- A cat's face for the front of a classroom robot's turning head. Children pull it off and push it back, so it must hold without tools.
- Datum: midway between the two round cans of an ultrasonic module, on the front of its board; x across, y up, z forward, mm.
- Cans: 16 across, 12 long, at x ±13. Their spacing varies by a few tenths. Their fronts must stay free.
- A crystal, 10 × 3.6, stands 3.4 high at (0, 7.6).
- Four pin ends stand 1.5 high at y −8, x ±1.27 and ±3.81.
- While turning, the head passes screw heads at y −30 and a cell holder 32 to the side.
- It carries only its own weight and must not rattle while driving.
- 2,000 a year.

A face is all outline and openings, which suits a laser: 2.5 mm blue acrylic, with whiskers, nose and mouth cut through. It is 56.5 mm wide and its chin ends at y −28.4, inside what the turning head allows.

Holding on is the harder part. Cut acrylic is too brittle and too uneven for a plain push fit on two cans. So each eye has 0.3 mm of play in height, is a further 0.6 mm wider for the varying spacing, and gets a spring tongue cut from the plate beneath it. The tongue tapers from 2 to 1 mm, and its round pad stands 0.3 mm into the can's place. Pushed on, it presses the can against the top of the eye with an estimated 2 N, at about 15 MPa. Whether it keeps that force over the years is to be tested.

The face stops on the pin ends. A 10.6 × 4.2 mm slot clears the crystal.

The model, in FreeCAD:

```python
"""Cat face. x and y are the datum's; z = 0 is the face's back, on the pin ends, 1.5 in front of the module's board."""

from math import cos, radians, sin

import FreeCAD as App
import Part
from FreeCAD import Vector

ACRYLIC = 2.5
EYE_D = 16
EYE_PITCH = 26
CRYSTAL_Z = 7.6
EYE_PLAY, EYE_FLOAT = 0.3, 0.6  # the eyes are oblong, for the scatter of the cans' pitch
TONGUE_ROOT, TONGUE_TIP, TONGUE_T, TONGUE_SLIT = 197, 281, (2.2, 1.6, 1), 0.6
TONGUE_PAD_R, TONGUE_BEND = 1, 0.3
CHIN, JAW, CHEEK, TEMPLE, EAR_TIP, EAR_ROOT = (0, -28.4), (17, -23.8), (28, -11.5), (26.4, 7), (15.3, 27.3), (8, 14.5)
WHISKERS, WHISKER_W = [((18.2, -13), (29.5, -9.6)), ((16.6, -18), (27.5, -15))], 1.3
CAT_NOSE, CAT_MOUTH = (-11.4, 5.6, 3), [(0, -17.6), (4, -18.8), (7.8, -17.3)]


def polar(radius, angle):
    return radius * cos(radians(angle)), radius * sin(radians(angle))


def arc(*points):
    return Part.Arc(*[Vector(*p) for p in points]).toShape()


def line(start, end):
    return Part.LineSegment(Vector(*start), Vector(*end)).toShape()


def prism(edges):
    """The closed profile, through the thickness of the acrylic."""
    return Part.Face(Part.Wire(edges)).extrude(Vector(0, 0, ACRYLIC))


def slot(start, end, width):
    """A round-ended slot between the centres of its ends."""
    start, end = Vector(*start), Vector(*end)
    along = (end - start).normalize() * (width / 2)
    across = Vector(-along.y, along.x, 0)
    return prism([
        line(start - across, end - across),
        arc(end - across, end + along, end + across),
        line(end + across, start + across),
        arc(start + across, start - along, start - across),
    ])


def slot_overall(width, height, y):
    """A level slot of this overall size, centred on x = 0."""
    reach = (width - height) / 2
    return slot((-reach, y), (reach, y), height)


def arc_slot(points, width):
    """A round-ended slot along an arc through three points."""
    start, middle, end = [Vector(*p) for p in points]
    center = arc(start, middle, end).Curve.Center
    outer, inner = [
        [center + (p - center) * (1 + offset / (p - center).Length) for p in (start, middle, end)]
        for offset in (width / 2, -width / 2)
    ]
    caps = []
    for p in (start, end):
        along = (p - center).cross(Vector(0, 0, 1)).normalize() * (width / 2)
        caps.append(p + along if along.dot(p - middle) > 0 else p - along)
    return prism([
        arc(*outer),
        arc(outer[2], caps[1], inner[2]),
        arc(inner[2], inner[1], inner[0]),
        arc(inner[0], caps[0], outer[0]),
    ])


def eye_hole():
    """About the can's axis. The tongue is drawn free, its pad standing into the can by as much as it bends."""
    rim = EYE_D / 2 + EYE_PLAY
    angles = (TONGUE_ROOT, (TONGUE_ROOT + TONGUE_TIP) / 2, TONGUE_TIP)
    slit = [polar(rim + thickness + TONGUE_SLIT / 2, angle) for thickness, angle in zip(TONGUE_T, angles)]
    hole = slot_overall(EYE_D + EYE_PLAY + EYE_FLOAT, EYE_D + EYE_PLAY, -EYE_PLAY / 2)
    pad = Part.makeCylinder(TONGUE_PAD_R, ACRYLIC, Vector(0, TONGUE_BEND - EYE_D / 2 - TONGUE_PAD_R, 0))
    hole = hole.cut(pad)
    hole = hole.fuse(arc_slot(slit, TONGUE_SLIT))
    hole = hole.fuse(slot(polar(rim - 1, TONGUE_TIP), slit[-1], TONGUE_SLIT))
    return hole.removeSplitter()


def cat_face():
    half = prism([
        arc(CHIN, JAW, CHEEK),
        arc(CHEEK, TEMPLE, EAR_TIP),
        line(EAR_TIP, EAR_ROOT),
        line(EAR_ROOT, (0, EAR_ROOT[1])),
        line((0, EAR_ROOT[1]), CHIN),
    ])
    for corner, radius in ((EAR_ROOT, 3), (EAR_TIP, 0.5)):
        middle = Vector(*corner, ACRYLIC / 2)
        edge = min(half.Edges, key=lambda e: (e.CenterOfMass - middle).Length)
        half = half.makeFillet(radius, [edge])
    half = half.cut(eye_hole().translated(Vector(EYE_PITCH / 2, 0, 0)))
    for root, tip in WHISKERS:
        half = half.cut(slot(root, tip, WHISKER_W))
    face = half.fuse(half.mirror(Vector(0, 0, 0), Vector(1, 0, 0))).removeSplitter()

    face = face.cut(slot_overall(10.6, 4.2, CRYSTAL_Z))
    z, width, height = CAT_NOSE
    face = face.cut(slot_overall(width, height, z))
    face = face.cut(Part.makeBox(1.8, z - CAT_MOUTH[0][1], ACRYLIC, Vector(-1.8 / 2, CAT_MOUTH[0][1], 0)))
    for side in (-1, 1):
        face = face.cut(arc_slot([(side * x, y) for x, y in CAT_MOUTH], WHISKER_W))
    return face.removeSplitter()


result = cat_face()
Part.show(result)
```
